Heat from an optical module's processor, and from the metal base under its optics, has to reach a flat pedestal in the housing. The same pad is to serve both places.
- Hot faces: 11 x 11 mm on the processor, 11 x 10.4 mm on the base. The pad may not stand out beyond either.
- Gap to the pedestal: 1.2 mm, within 0.15 mm.
- Heat: up to 6 W, with at most 10 K lost across the pad.
- It must keep touching both faces at any gap in that range, squeezed by 10 to 30%.
- It also holds the circuit board against its ledges, but may not load the solder joints heavily.
- 400,000 a year, two per module; 0–70 °C at the housing.

A gap that varies by 0.3 mm in all rules out grease or a hard shim. I take a filled silicone putty of 10 W/mK, 1.5 mm thick. It is squeezed 20% at the nominal gap, and 10 or 30% at the ends of the range, so there is nothing in hand there.

At 11 x 10 mm it lies within both hot faces. The drop at 6 W is 6 x 0.0012 / (10 x 0.00011) = 6.5 K, and 7.4 K at the widest gap, leaving out the contact faces. The putty relaxes to about 0.05 MPa, which leaves 5.5 N at each pad and 11 N on the board: enough to seat it, and gentle on the solder.

The pad is cut from sheet with a steel-rule die, and its corners are rounded by 1 mm to suit the bent blade.

CAD program (CadQuery, mm):

```python
"""Thermal pad."""

import cadquery as cq

PAD = (11, 10, 1.5)
PAD_R = 1


def plate(length, width, thick, r):
    return (
        cq.Workplane("XY")
        .box(length, width, thick, centered=(True, True, False))
        .edges("|Z")
        .fillet(r)
    )


result = plate(*PAD, PAD_R)
```
